Eight short connectors turn the upright tubes of a chiller's condenser into one continuous path. Each joins two neighbouring tube ends.

The ends are open, level and face up. Their axes are 25 mm apart at every joint, whether the two tubes stand in the same row or in adjacent rows. The tubes are copper with a bore of 6.44 mm. Taking the tube ends as zero, another refrigerant line crosses above with its underside at 23.8 mm, and the connector must stay below it.

Inside is hot propane. Design for 25 bar; propane burns, so the joints must stay tight for life. They are made from above, once the fins are on the tubes. At 1,000 chillers a year we need 8,000 pieces.

Since every pair of ends is 25 mm apart, one U-shaped piece fits all eight places. It is bent from copper tube, 6.35 mm outside with a 0.7 mm wall, and copper brazes readily to the copper tubes.

The tube slips inside the 6.44 mm bores with 0.09 mm of play, a gap that draws in the silver braze. Each leg goes 6 mm deep. At 25 bar the end force is 2.5 × 31.7 mm² ≈ 79 N on a lap of π × 6.35 × 6 ≈ 120 mm², or 0.7 MPa. Hoop stress in the wall is 2.5 × 4.95 / (2 × 0.7) ≈ 9 MPa, low for soft copper.

The bend is a half circle of 12.5 mm radius, about two tube diameters, which follows from the spacing. Below it each leg stays straight for 6.5 mm above the joint, so the curve keeps clear of the socket and the flame reaches all round. The top ends at 22.2 mm, 1.6 mm below the level of the crossing line.

The model, in OpenSCAD:

```openscad
// Return bend.

$fn = 192;

TUBE_PITCH = 25;
LAP = 6;
NARROW_TUBE = [6.35, 0.7];
HEIGHT = 19;    // top of the bend's centre line

eps = 0.01;

size = NARROW_TUBE;
d = size[0];
wall = size[1];
r = TUBE_PITCH / 2;

// A solid rod along the path, its legs longer by extra at the open ends.
module route(rod_r, extra = 0) {
    for (x = [0, TUBE_PITCH])
        translate([x, 0, -LAP - extra])
            cylinder(r = rod_r, h = LAP + extra + HEIGHT - r + eps);

    translate([r, 0, HEIGHT - r])
        rotate([90, 0, 0])
            rotate_extrude(angle = 180)
                translate([r, 0])
                    circle(r = rod_r);
}

difference() {
    route(d / 2);
    route(d / 2 - wall, extra = 1);
}
```
